Two conduit fittings on a robot need a holder, each on the 10 mm thick edge of a belt plate. One design should serve both places; that makes 400 a year.

The fitting has an M20 x 1.5 thread 11 mm long and a round body 30.5 mm across, 36 mm high.

Place 1 is the plate's long side. It has two M3 threads 15 mm apart in the middle of the edge, 7.5 mm deep. The fitting points along the line of these holes, with its axis 20 mm in front of the plate's middle. Its seat lies 10 mm beyond the nearer hole. A slide body continues flush with the edge, and the fitting must clear it.

Place 2 is the plate's end, with two M3 threads 16 mm apart. Here the fitting points straight away from the edge, its axis again 20 mm from the plate's middle, and its seat 29 mm out.

Allow for a 50 N tug on the conduit.

Both places put the fitting 20 mm from the plate's middle, so one angle piece can do both if its leg is drilled two ways. A shelf 10 mm thick takes the M20 x 1.5 thread. A leg 10 mm thick and 29 mm long stands under its rear edge.

For the long side, two 3.4 mm holes run across the leg, 10 and 25 mm below the seat. For the plate's end, two more run along it, 16 mm apart. They cross the first pair, which does no harm, since only one pair is used at a time.

The width is 31 mm. Half of that, less the fitting's radius of 15.25, leaves 0.25 mm to the slide body.

The plate's end is the harder place. A 50 N sideways tug at the fitting's top acts 65 mm out, and the foot is only 10 mm deep. That puts 50 × 65 / 5 / 2 = 325 N on each M3, which it can bear.

It is milled from 6061 in two set-ups. A bent sheet would be too thin to hold the M20 thread.

CAD program (CadQuery, mm):

```python
"""Conduit bracket. Origin on the fitting's seat; drilled both ways, for the side or the end of a belt plate."""

import cadquery as cq

CLEAR = {1.6: 1.8, 2: 2.4, 2.5: 2.9, 3: 3.4, 4: 4.5, 5: 5.5, 6: 6.6}  # ISO 273 clearance holes
BRACKET_HOLES, BRACKET_ROW = (-50.5, -65.5), 8
FITTING_THREAD = 20
BRACKET_W, BRACKET_T, BRACKET_REACH, BRACKET_LEG = 31, 10, 20, 29
BRACKET_X = BRACKET_HOLES[0] + BRACKET_T  # the fitting's seat, measured along the plate's long side as its two holes are

BRACKET_CROSS_HOLES = [(-BRACKET_REACH, x - BRACKET_X) for x in BRACKET_HOLES]

part = (
    cq.Workplane("XY")
    .moveTo(-BRACKET_REACH - BRACKET_T / 2, -BRACKET_W / 2)
    .lineTo(0, -BRACKET_W / 2)
    .threePointArc((BRACKET_W / 2, 0), (0, BRACKET_W / 2))
    .lineTo(-BRACKET_REACH - BRACKET_T / 2, BRACKET_W / 2)
    .close()
    .extrude(-BRACKET_T)
    .moveTo(-BRACKET_REACH, 0)
    .rect(BRACKET_T, BRACKET_W)
    .extrude(-BRACKET_LEG)
    .moveTo(0, 0)
    .hole(FITTING_THREAD)
    .copyWorkplane(cq.Workplane("XZ", origin=(0, -BRACKET_W / 2, 0)))
    .pushPoints(BRACKET_CROSS_HOLES)
    .hole(CLEAR[3])
    .copyWorkplane(cq.Workplane("XY"))
    .pushPoints([(-BRACKET_REACH, y) for y in (-BRACKET_ROW, BRACKET_ROW)])
    .hole(CLEAR[3])
)

result = part
```
